A pipette's finger hook is hollow on top and needs a coloured cover, which also surrounds the thumb button. Heights in mm from the underside of the hook cap's inner floor; x from the button's axis.
- The floor is 1.6 thick, with slots at ±y, 4.5 wide, out to radius 10.55.
- Above it the cap's bore has a radius of 11.05, widening slightly.
- Four spring claws of the cap stand in this bore. Their tips are at radius 9.85, height 7.7 to 8.1. They let go if they open by 0.5, which the cover must prevent. Inside them stands the cup that they hold, of radius 8.9, with a bead that reaches radius 9.5 at height 7.9 to 8.3.
- The 19 diameter button descends to height 12.
- The recess in the arm's cambered top is 1.3 deep, about 24 wide, and runs to x −36.7. A 2.34 hole, its floor at height 17.8, waits at x −26.
- Fitted by hand, without glue. Steam at 121 °C. 40,000 a year.

Three jobs meet here: cover, well and lock. One PP moulding in the second colour does all of them and needs no paint.

The skin is 1.6 mm thick, so it stands 0.3 mm proud of the arm and its edge looks intended. The well is 20 mm across at its foot and widens upward, which leaves the button at least 0.5 mm a side. The well reaches down to height 7, behind the claw tips. The gap there is under 0.2 mm, less than the 0.5 mm that the claws need to open.

Two legs, 4 mm wide, snap under the floor. Each bends about 0.47 mm over 7 mm of length; at 0.94 mm thick at the root that strains it by 1.5 × 0.94 × 0.47 / 7² = 1.4%, easy for PP. A 2.4 mm peg presses into the far hole and keeps the long end down.

The part in CadQuery (millimetres):

```python
"""Hook insert. Its well reaches down behind the cap's claws and locks them.

The underside of the cap's inner floor is at z = 88 (CAP_FLOOR_H), so heights here are 88 more than in the brief.
"""

import math
import cadquery as cq

DRAFT = 0.55
LEAN = math.tan(math.radians(DRAFT))
STEEP = 2.5 * LEAN
PLAY = 0.1
CROWN = [(32, 95), (20, 99.7), (12, 102), (5, 103.7), (-4, 106.3), (-14, 109), (-23, 109.7), (-31.5, 106.8), (-36.8, 100.8), (-38.8, 94), (-39, 88)]
HOOK_X = -24
INSERT_EDGE = [(0, 11.9), (-8, 11.2), (-16, 9.5), (-24, 8.2), (-31, 6.8), (-35.4, 4.4), (-36.7, 0)]
WELL_R = 10
INSERT_WALL = 1.3
CAP_BORE_R, CAP_FLOOR_H, WELL_H, LEG_R, LEG_W, PEG_X, PEG_H, PEG_D = 11.05, 88, 95, 10.45, 4, -26, 106, 2.4


def bore(d, z0, z1, x=0, lean=LEAN):
    """A core or stem with draft: d across at z0, wider toward z1."""
    return cq.Solid.makeCone(d / 2, d / 2 + lean * (z1 - z0), z1 - z0, cq.Vector(x, 0, z0))


def crown(depth=0):
    """All that lies under the arm's cambered top, less a depth."""
    def side(y, drop):
        line = [(x + 0.35 * drop, h - drop) for x, h in CROWN]
        return (
            cq.Workplane("XZ", origin=(0, y, 0))
            .spline(line)
            .lineTo(line[-1][0], -5)
            .lineTo(line[0][0], -5)
            .close()
            .val()
        )
    return cq.Solid.makeLoft([side(-16, depth + 2.2), side(0, depth), side(16, depth + 2.2)])


def insert_plan(inset=0):
    """The hook insert's outline as a tall prism with draft."""
    ring = INSERT_EDGE[0][1]
    half = [(ring * math.cos(math.radians(a)), ring * math.sin(math.radians(a))) for a in (0, 22.5, 45, 67.5)] + INSERT_EDGE
    edge = half + [(x, -y) for x, y in half[-2:0:-1]]

    def level(h, less):
        points = [(x - less * (x + 13) / 25, y * (1 - less / 10)) for x, y in edge]
        return cq.Workplane("XY", origin=(0, 0, h)).spline(points, periodic=True, makeWire=True).val()
    return cq.Solid.makeLoft([level(h, inset + less) for h, less in ((CAP_FLOOR_H, 0.5), (CAP_FLOOR_H + 30, -0.5))])


outside = CAP_BORE_R - PLAY

# barbs under the cap's floor
foot, barb = CAP_FLOOR_H - 2, CAP_FLOOR_H - PLAY / 2
leg_width = (
    cq.Workplane("XZ")
    .polyline([(0.3 - LEG_W / 2, foot), (LEG_W / 2 - 0.3, foot), (LEG_W / 2, WELL_H + 1), (-LEG_W / 2, WELL_H + 1)])
    .close()
    .extrude(15, both=True)
)
legs = (
    cq.Workplane("XZ")
    .polyline([(LEG_R - 0.7, foot), (LEG_R, foot), (LEG_R + 0.55, barb - 0.35), (LEG_R + 0.55, barb), (LEG_R, barb), (LEG_R + 0.1, WELL_H + 1), (WELL_R - 0.1, WELL_H + 1), (LEG_R - 0.85, WELL_H)])
    .close()
    .revolve(360, (0, 0, 0), (0, 1, 0))
    .intersect(leg_width)
)

hook_insert = (
    cq.Workplane(obj=insert_plan(PLAY))
    .cut(crown(INSERT_WALL))
    .union(bore(2 * outside + 0.2, WELL_H, 115, lean=STEEP))
    .union(bore(PEG_D, PEG_H, 115, PEG_X))
    .intersect(crown(-0.3))
    .cut(bore(2 * WELL_R, WELL_H, 115, lean=STEEP))
)
above = cq.Vertex.makeVertex(HOOK_X, 0, 120)
top = min(hook_insert.faces().vals(), key=lambda f: f.distance(above))
rim = top.innerWires()[0].Edges()

result = hook_insert.newObject(rim).fillet(0.6).union(legs)
```
